Our shop robot has a floating bumper skirt, and between skirt and base lid there's an open slot that a child's finger would fit. Please design the front piece that covers it and stiffens the skirt's upper edge.

The skirt is 3 mm ABS, 570 × 625 mm outside with 50 mm corners; its edge lies 267 mm above the floor. The lid is 541 × 596 mm with 47 mm corners, centred in it, top face at 266 mm. The skirt moves 10 mm in any level direction, or turns 2.4°, and the slot must stay covered. Your piece runs from the front to 200 mm behind the robot's middle, where a rear piece takes over.

A scanner head, 65 mm in diameter, stands on the centreline 230 mm ahead of the middle. Its beam passes at 281 mm, so stay below 275. Indoors; 300 a year.

The piece has to lap over the lid without touching it, wherever the skirt goes. A flat U does that, so I cut it by router from 3 mm ABS sheet; a laser would melt the edge and give off hydrogen cyanide. It needs no tool of its own, and being the skirt's own material it can be cemented straight onto the edge.

The outline follows the skirt, 570 × 625 mm with 50 mm corners. The band is 28 mm wide, which puts its inner edge 257 mm from the middle at the sides. The lid reaches 270.5 mm, so they overlap by 13.5 mm, and 3.5 mm remain after the full 10 mm stroke. At the front the inner edge lies at 284.5 mm. With the skirt pushed in it still clears the scanner head by 284.5 − 10 − 262.5 = 12 mm.

The underside runs 1 mm above the lid, too little for a finger. The top is at 270 mm, well under the beam. The inner corners have a 42 mm radius.

The part in build123d (millimetres):

```python
"""Front rim. z = 0 is its underside, 267 mm above the floor; the robot's front is at -Y."""

from build123d import *

WALL = 3
WIDTH = 560
LENGTH = 600
CORNER = 50
SKIRT_W, SKIRT_L = 570, 625  # the skirt's outside
RIM_W = 28
RIM_R = 42
SPLIT_Y = 200


def level(z):
    return Plane.XY.offset(z)


def facing(y):
    """Sketch coordinates are x and z; the normal is -Y."""
    return Plane.XZ.offset(-y)


def panel(plane, w, h, r=0, at=((0, 0),)):
    with BuildSketch(plane) as sketch:
        with Locations(*at):
            RectangleRounded(w, h, r) if r else Rectangle(w, h)
    return sketch.sketch


def plan(z, inset, width=WIDTH, length=LENGTH):
    """The robot's footprint, drawn in by inset."""
    return panel(level(z), width - 2 * inset, length - 2 * inset, CORNER - inset)


def cut(sketch, depth, both=False):
    extrude(sketch, amount=depth, both=both, mode=Mode.SUBTRACT)


def skirt_rim():
    """Cemented on the skirt's upper edge. It stiffens that edge and covers the slot round the lid, with 1 mm between them"""
    extrude(plan(0, 0, SKIRT_W, SKIRT_L), amount=WALL)
    cut(panel(Plane.XY, SKIRT_W - 2 * RIM_W, SKIRT_L - 2 * RIM_W, RIM_R), WALL)


with BuildPart() as rim:
    skirt_rim()
    split(bisect_by=facing(SPLIT_Y))

result = rim.part
```
